This is the backbone of a 500 g satellite; 20 are needed a year. Datum at its centre, z along its length, front at -y. Covers and end plates fix the outside at 48.4 (x) by 49.2 (y) by 100.4 mm. A stack of 40 mm square boards slides through.

Interfaces, all M1.6:
- Each end: a plate with a 41.8 mm square spigot, 1 high, corners R3.5; screws at (±22.4, ±11).
- Front: hinges at x = ±22.4, z = ±43 and ±47.2; antenna carrier at x = ±9.5, z = 28.2 and 47.2.
- Both sides: y = ±22.6, z = ±36; also (y, z) = (22.6, 45), (19.4, 31), (19.4, -33).

Connectors reach in within 16 mm of each face's middle: at z = -22 on all four, and at 38 on the front, 27 on the right, ±38 on the back.

Launch peaks at 42 g, about 200 N in all. Covers are earthed through their screws.

I start from 50.8 mm square 6061-T6 tube with a 4.76 mm wall: the corners come in one piece and little metal is wasted. Its 41.28 mm bore passes the boards with 0.64 mm a side. Milling the outside to size leaves walls of 3.56 and 3.96 mm.

Most screws run into a wall's edge, where there is depth for 4.4 mm of thread. That sets the windows: at 35 mm wide they leave posts of 6.7 and 7.1 mm, so these holes, drilled 5.2 mm deep, stay inside the metal.

The drawn bore is no fit for a spigot, so each end gets a milled register, 41.9 mm square and 1.3 deep, with 0.05 mm play a side.

Two windows a face, with a 6 mm belt between them, let the connectors in. The front has one more bar, from z = 25 to 31.4, for the antenna's lower screws. The result weighs about 70 g. It is anodised 10 µm, masked where the screws must earth.

CAD program (CadQuery, mm):

```python
"""Frame."""

import cadquery as cq

BODY = 50
BODY_L = 114
SKIN = 0.8
FRAME_W, FRAME_D = BODY - 2 * SKIN, BODY - SKIN
TUBE, TUBE_WALL = 50.8, 4.76  # 2 x 3/16 inch square tube
INSIDE = TUBE - 2 * TUBE_WALL
END_T = 6
SPIGOT = 41.8
SPIGOT_H = 1
REGISTER, REGISTER_H, REGISTER_R = SPIGOT + 0.1, SPIGOT_H + 0.3, 3.3  # milled in each end of the tube, whose bore is no fit
FRAME_L = BODY_L - 2 * (SKIN + END_T)
WINDOW_W, WINDOW_R = 35, 4
WINDOWS = [(-44, -3), (3, 44)]
FRONT_WINDOWS = [(-44, -3), (3, 25), (31.4, 44)]  # the extra bar carries the patch
WALL_X, WALL_Y = 22.4, 22.6  # middles of the frame's walls
END_SCREW_Y = 11
SIDE_SCREW_Z = 36
TAPPED = {1.6: (1.25, 4.4, 5.2), 2: (1.6, 5.6, 6.4)}
HINGE_Z = 44.2
FOOT_SCREW_Y = (-3, 1.2)
CARRIER_SCREW = 9.5
PATCH_Z = 37.7
TIE_Z = 45
POST_Y = 19.4
POST_Z = (31, -33)
BOTH = (1, -1)


def four(x, y):
    return [(i * x, j * y) for i in BOTH for j in BOTH]


def rounded(width, height, radius):
    return cq.Sketch().rect(width, height).vertices().fillet(radius)


def blind_threads(d, plane, offset, points, way):
    """What blind tapped holes take away."""
    drill, tapped, drilled = TAPPED[d]
    face = cq.Workplane(plane).workplane(offset=offset)
    threads = face.pushPoints(points).circle(d / 2).extrude(way * tapped)
    drills = face.pushPoints(points).circle(drill / 2).extrude(way * drilled)
    return threads.union(drills)


LEAF_SCREWS_ON_BODY = [p for y in FOOT_SCREW_Y for p in four(WALL_X, HINGE_Z - y)]
CARRIER_SCREWS = [(x, PATCH_Z + z) for x, z in four(CARRIER_SCREW, CARRIER_SCREW)]
SIDE_HOLES = four(WALL_Y, SIDE_SCREW_Z) + [(WALL_Y, TIE_Z)] + [(POST_Y, z) for z in POST_Z]

frame = (
    cq.Workplane("XY")
    .rect(FRAME_W, FRAME_D)
    .rect(INSIDE, INSIDE)
    .extrude(FRAME_L / 2, both=True)
)

for plane, way, windows in (("XZ", 1, FRONT_WINDOWS), ("XZ", -1, WINDOWS), ("YZ", 1, WINDOWS), ("YZ", -1, WINDOWS)):
    for low, high in windows:
        frame = frame.cut(
            cq.Workplane(plane)
            .center(0, (low + high) / 2)
            .placeSketch(rounded(WINDOW_W, high - low, WINDOW_R))
            .extrude(way * BODY)
        )

for k in BOTH:
    frame = frame.cut(
        cq.Workplane("XY")
        .workplane(offset=k * FRAME_L / 2)
        .placeSketch(rounded(REGISTER, REGISTER, REGISTER_R))
        .extrude(-k * REGISTER_H)
    )

frame = frame.cut(blind_threads(1.6, "XZ", FRAME_D / 2, LEAF_SCREWS_ON_BODY, -1))
frame = frame.cut(cq.Workplane("XZ").pushPoints(CARRIER_SCREWS).circle(1.6 / 2).extrude(FRAME_D / 2))
for k in BOTH:
    frame = frame.cut(blind_threads(1.6, "YZ", k * FRAME_W / 2, SIDE_HOLES, -k))
    frame = frame.cut(blind_threads(1.6, "XY", k * FRAME_L / 2, four(WALL_X, END_SCREW_Y), -k))

result = frame
```
